- Drives the reducer that turns a robot's tool flange.
- Datum: the motor's mounting face, z along the shaft.
- Motor: shaft 22 mm across, ending at z = 55, with a 6 mm key and an M5 thread in its end. The motor's spigot reaches z = 5.
- Reducer: three wheels of 45 teeth, module 1.25, spaced evenly round the shaft at a centre distance of 39.375 mm. Their teeth lie between z = 76 and 86.
- The first stage needs a ratio of 2.5.
- Beyond, the reducer's carrier starts at z = 87, with a central bore of 26 mm.
- Torque 11.5 N m rated and 28.7 N m peak, both ways, at up to 3,240 rpm.
- Runs in grease.
- 300 a year.

A ratio of 2.5 against 45 teeth means 18 teeth, with a pitch circle of 22.5 mm and a root of only 19.4. The teeth cannot fit round a 22 mm shaft, so they stand ahead of its end.

A 36 mm hub holds shaft and key. Round the shaft's end it tapers to 25 mm and then steps down to an 18.75 mm neck, just under the root circle, so that the hob can run out. An M5 screw through the middle draws the pinion against the shaft's end. Its head sits in the carrier's bore.

At peak, 28.7 N m / 11.25 mm = 2,550 N, or 850 N per wheel if they share evenly. On teeth 10 mm wide that is about 200 MPa at the root, which case-hardened 16MnCr5 bears well.

The blank is turned, the keyway slotted and the teeth hobbed; then it is hardened and ground. A 4 mm groove in the bore lets the slotting tool run out.

The model, in CadQuery:

```python
"""Wrist pinion."""

import math
import cadquery as cq

CLEARANCE = {3: 3.4, 4: 4.5, 5: 5.5, 6: 6.6, 8: 9, 10: 11, 12: 13.5, 16: 17.5, 20: 22}


def polar(radius, angle, centre=(0, 0)):
    return centre[0] + radius * math.cos(math.radians(angle)), centre[1] + radius * math.sin(math.radians(angle))


# wrist motor
SHAFT, STUB, KEY = 22, 55, 6
MOTOR_SPIGOT = 5
# wrist reducer
MODULE, WIDTH, STAND = 1.25, 10, 97
REDUCER_SPIGOT, GEAR_GAP, PINION_TEETH, BACKLASH = 10, 1, 18, 0.16


def turned(profile):
    """A body of revolution from (radius, z)."""
    return cq.Workplane("XZ").polyline(profile).close().revolve(360, (0, 0), (0, 1))


def lathe_profile(outer):
    """A closed section from the outer line, from the lower end upward."""
    return [*outer, (0, outer[-1][1]), (0, outer[0][1])]


def gear(module, teeth, z0, z1):
    """Involute teeth of 20 degrees, one of them on +x."""
    pitch = module * teeth / 2
    base, root, tip = pitch * math.cos(math.radians(20)), pitch - 1.25 * module, pitch + module
    start = max(root, base)

    def involute(r):
        a = math.acos(base / r)
        return math.degrees(math.tan(a) - a)

    def half(r):
        return 90 / teeth - math.degrees(BACKLASH / 2 / pitch) + involute(pitch) - involute(max(r, base))

    def at(r, side, k):
        return polar(r, 360 * k / teeth + side * half(r))

    middle = (start + tip) / 2
    wire = cq.Workplane("XY", origin=(0, 0, z0)).moveTo(*at(root, -1, 0))
    for k in range(teeth):
        if k:
            wire = wire.lineTo(*at(root, -1, k))
        if start > root:
            wire = wire.lineTo(*at(start, -1, k))
        wire = (
            wire.threePointArc(at(middle, -1, k), at(tip, -1, k))
            .lineTo(*at(tip, 1, k))
            .threePointArc(at(middle, 1, k), at(start, 1, k))
        )
        if start > root:
            wire = wire.lineTo(*at(root, 1, k))
    return wire.close().extrude(z1 - z0)


# z from the motor's face
END = STAND - REDUCER_SPIGOT - GEAR_GAP
START = END - WIDTH
HUB, SCREW = 36, 5
KEY_RELIEF = 4  # a groove in the bore for the slotting tool to run out in

keyway_end = STUB - 8
key_height = SHAFT / 2 + 2.5  # DIN 6885
keyway_depth = key_height + 0.3

# The hub tapers towards the teeth, so that the hob can run out.
low, hub, bore, tip = MOTOR_SPIGOT + 1, HUB / 2, SHAFT / 2, MODULE * (PINION_TEETH + 2) / 2
neck = tip - 2.5 * MODULE
hole, relief = CLEARANCE[SCREW] / 2, round(keyway_depth + 0.8, 1)

outer = [
    (hub - 1, low),
    (hub, low + 1),
    (hub, STUB - 2),
    (tip, STUB + 5),
    (neck, STUB + 5),
    (neck, START),
]
inner = [
    (bore + 0.5, low),
    (bore, low + 0.5),
    (bore, keyway_end),
    (relief, keyway_end),
    (relief, keyway_end + KEY_RELIEF),
    (bore, keyway_end + KEY_RELIEF),
    (bore, STUB),
    (hole, STUB),
    (hole, END),
]

keyway = cq.Workplane("XY", origin=(0, 0, MOTOR_SPIGOT)).box(
    keyway_depth, KEY, keyway_end - MOTOR_SPIGOT + 1, centered=(False, True, False)
)

result = (
    turned(lathe_profile(outer))
    .union(gear(MODULE, PINION_TEETH, START, END))
    .cut(turned(lathe_profile(inner)))
    .cut(keyway)
)
```
